Inside a drone's nose, a micro servo turns a camera head through 180 degrees. This part holds the servo.

Datum: the servo's axis at the underside of its ears; z toward the nose's tip, x to the right, y toward the belly.
- Servo case 22.8 x 12.2 mm, its middle at x -5.3. Ear holes for M2 at x -19.2 and 8.6. Its lead, three 0.9 mm cores side by side, leaves the middle of the case's left end 11.9 mm under the ears.
- The nose's inner face, beside the window, is flat and leans 22°. M2 screws come through it at (0, -44.2, 10.5) and (±13.5, -42.9, 13.7).
- The window above them must stay clear. The nose's inside is round about y -4: radius 46.7 mm at z -6, 38.3 at z 29.
- Keep clear of the cameras' leads, which swing past the servo at radii of 14 to 19 mm, from +y through +x to -y.
- Loads: 0.18 N m at stall and part of the 70 g camera set.
- Quantity: 100 a year.

The leads sweep the whole right side, so the servo can only be reached from the left. That gives a cantilever: a tab under the window, an arm, and a frame round the servo. I sinter it in PA12, since the tab leans, the arm is ribbed and the edge must follow the nose's round wall.

The tab is 3.6 mm thick and takes three M2 inserts. The arm runs between x -17 and -5, which leaves the leads free where they end their swing on the axis's near side. Its floor is only 1 mm thick; two 1.2 mm gussets along its edges stand up to about 12 mm high at the tab and make it stiff.

The frame is 4.2 mm deep and open toward the belly; on its other three sides it leaves 0.25 mm beside the servo's case. Two 6 mm bosses hold inserts for the ears. The right-hand one reaches 11.6 mm from the axis, inside the innermost lead.

The servo slides in from the belly side, with its lead under the frame. Into a closed frame its ears would let it only from the tip's side, and its 0.9 mm lead would then have to pass the frame beside the case's end, where there is 0.5 mm at most. The side toward the tab thus carries the right-hand boss alone, so it is 3 mm thick, twice as much as the frame's ends. At stall the boss takes 180 / 27.8 = 6.5 N, 13.6 mm from the arm, which bends that side with 14 MPa; PA12 bears about 45, and a side of 1.5 mm would see 56. Its rounded corner comes 11.8 mm from the axis, still inside the innermost lead.

CAD program (CadQuery, mm):

```python
"""Camera bracket. The pan servo's seat, on a ribbed arm from a tab under the window. Nothing of it stands where the modules' leads swing.

The brief's datum, the servo's axis at the underside of its ears, is at (0, 4, 657.4) here; the axes point the same way."""

import math
import cadquery as cq

HULL = [(0, 45.5), (24, 54.5), (45, 60.3), (75, 64.5), (113, 67.2), (150, 69), (195, 70), (380, 70), (430, 69.4), (474, 68),
        (530, 64.8), (582, 60.3), (617, 54.8), (651, 47.8), (686, 39.4), (720, 29.9), (730, 26.4)]  # height, radius
WALL = 1.1
INSERT = {2: (3, 3), 2.5: (3.5, 4), 3: (4, 4)}  # heat-set inserts: their maker's hole (d + 1), which the knurl melts into; length
FACET_AT, FACET_LEAN, FACET_WALL = (0, -25.6, 710.5), 22, 2.4
WINDOW_R, WINDOW_LOW = 14, -23.7  # lower arc of the rim, along the facet
RIM_W = 1.2
BRACKET_SCREWS = [(-13.5, -41.5), (0, -45), (13.5, -41.5)]
HEAD_Y = 4
FLOOR_Z = 657.4
FLOOR_T = 1
BRACKET_ARM, GUSSET_T = (-17, -5), 1.2  # the arm that carries the seat lies left of the leads' swing
PAN_CASE = (22.8, 12.2)
PAN_END = 6.1
PAN_HOLES = (-19.2, 8.6)


def hull_r(z):
    """The hull's radius at a height, on a curve through HULL that never overshoots."""
    rates = [(b[1] - a[1]) / (b[0] - a[0]) for a, b in zip(HULL, HULL[1:])]
    slopes = [rates[0], *(2 * p * q / (p + q) if p * q > 0 else 0 for p, q in zip(rates, rates[1:])), 1.15 * rates[-1]]
    k = max(i for i in range(len(rates)) if HULL[i][0] <= z)
    (z0, a), (z1, b) = HULL[k], HULL[k + 1]
    t, h = (z - z0) / (z1 - z0), z1 - z0
    return (1 + 2 * t) * (1 - t) ** 2 * a + t * (1 - t) ** 2 * h * slopes[k] + t * t * (3 - 2 * t) * b + t * t * (t - 1) * h * slopes[k + 1]


def hull_slope(z):
    return 50 * (hull_r(z + 0.01) - hull_r(z - 0.01))


def polar(r, degrees):
    return r * math.cos(math.radians(degrees)), r * math.sin(math.radians(degrees))


def block(xs, ys, zs):
    return cq.Workplane(origin=(xs[0], ys[0], zs[0])).box(xs[1] - xs[0], ys[1] - ys[0], zs[1] - zs[0], centered=False)


def hull(z0, z1, inset):
    """The solid hull between two heights, so far under the skin."""
    (r0, s0), (r1, s1) = [(hull_r(z) - inset * math.hypot(1, hull_slope(z)), hull_slope(z)) for z in (z0, z1)]
    third = math.hypot(r1 - r0, z1 - z0) / 3
    a, b = third / math.hypot(1, s0), third / math.hypot(1, s1)
    return (
        cq.Workplane("YZ")
        .moveTo(0, z0)
        .lineTo(r0, z0)
        .bezier([(r0 + a * s0, z0 + a), (r1 - b * s1, z1 - b), (r1, z1)], includeCurrent=True)
        .lineTo(0, z1)
        .close()
        .revolve(360, (0, 0), (0, 1))
    )


FACET = cq.Plane(FACET_AT, (1, 0, 0), (0, *polar(1, 180 - FACET_LEAN)))
PAN = cq.Plane((0, HEAD_Y, FLOOR_Z), (1, 0, 0), (0, 0, 1))
PAN_SCREWS = [(x, 0) for x in PAN_HOLES]

low, middle, root = FLOOR_Z - FLOOR_T, PAN_END - PAN_CASE[0] / 2, HEAD_Y - PAN_CASE[1] / 2 - 1

# tab under the window
bracket = (
    cq.Workplane(FACET)
    .workplane(offset=-FACET_WALL)
    .center(0, -40)
    .placeSketch(cq.Sketch().rect(33, 16).vertices().fillet(3))
    .extrude(-3.6)
)
bracket = bracket.cut(cq.Workplane(FACET).center(0, WINDOW_LOW).circle(WINDOW_R - RIM_W).extrude(-8))

# arm
bracket = bracket.union(block((BRACKET_ARM[0], 4), (-46, -38.5), (low, 666)))
bracket = bracket.union(block(BRACKET_ARM, (-46, root), (low, FLOOR_Z)))
for x in (BRACKET_ARM[0], BRACKET_ARM[1] - GUSSET_T):  # gussets
    bracket = bracket.union(
        cq.Workplane("YZ", origin=(x, 0, 0))
        .polyline([(-40, low), (-30, low), (root, FLOOR_Z - 4.2), (root, FLOOR_Z), (-36, 668), (-40, 666)])
        .close()
        .extrude(GUSSET_T)
    )

# trim to the inside of the facet and of the hull
bracket = bracket.cut(cq.Workplane(FACET).workplane(offset=-FACET_WALL).rect(200, 200).extrude(50))
bracket = bracket.intersect(hull(650, 686, WALL + 0.3))

# frame round the servo, 3 mm thick toward the tab
bracket = bracket.union(
    cq.Workplane(PAN)
    .center(middle, -0.75)
    .rect(PAN_CASE[0] + 3.5, PAN_CASE[1] + 5)
    .extrude(-4.2)
    .edges("|Z")
    .fillet(1)
)
bracket = bracket.union(cq.Workplane(PAN).pushPoints(PAN_SCREWS).circle(6 / 2).extrude(-4.2))

# open toward the belly, where the servo slides in
bracket = bracket.cut(
    cq.Workplane(origin=(middle, HEAD_Y - PAN_CASE[1] / 2 - 0.25, FLOOR_Z - 5))
    .box(PAN_CASE[0] + 0.5, PAN_CASE[1] + 5, 6, centered=(True, False, False))
)

# holes for the inserts
bracket = bracket.cut(cq.Workplane(PAN).pushPoints(PAN_SCREWS).circle(INSERT[2][0] / 2).extrude(-5))
bracket = bracket.cut(cq.Workplane(FACET).pushPoints(BRACKET_SCREWS).circle(INSERT[2][0] / 2).extrude(-7))

result = bracket
```
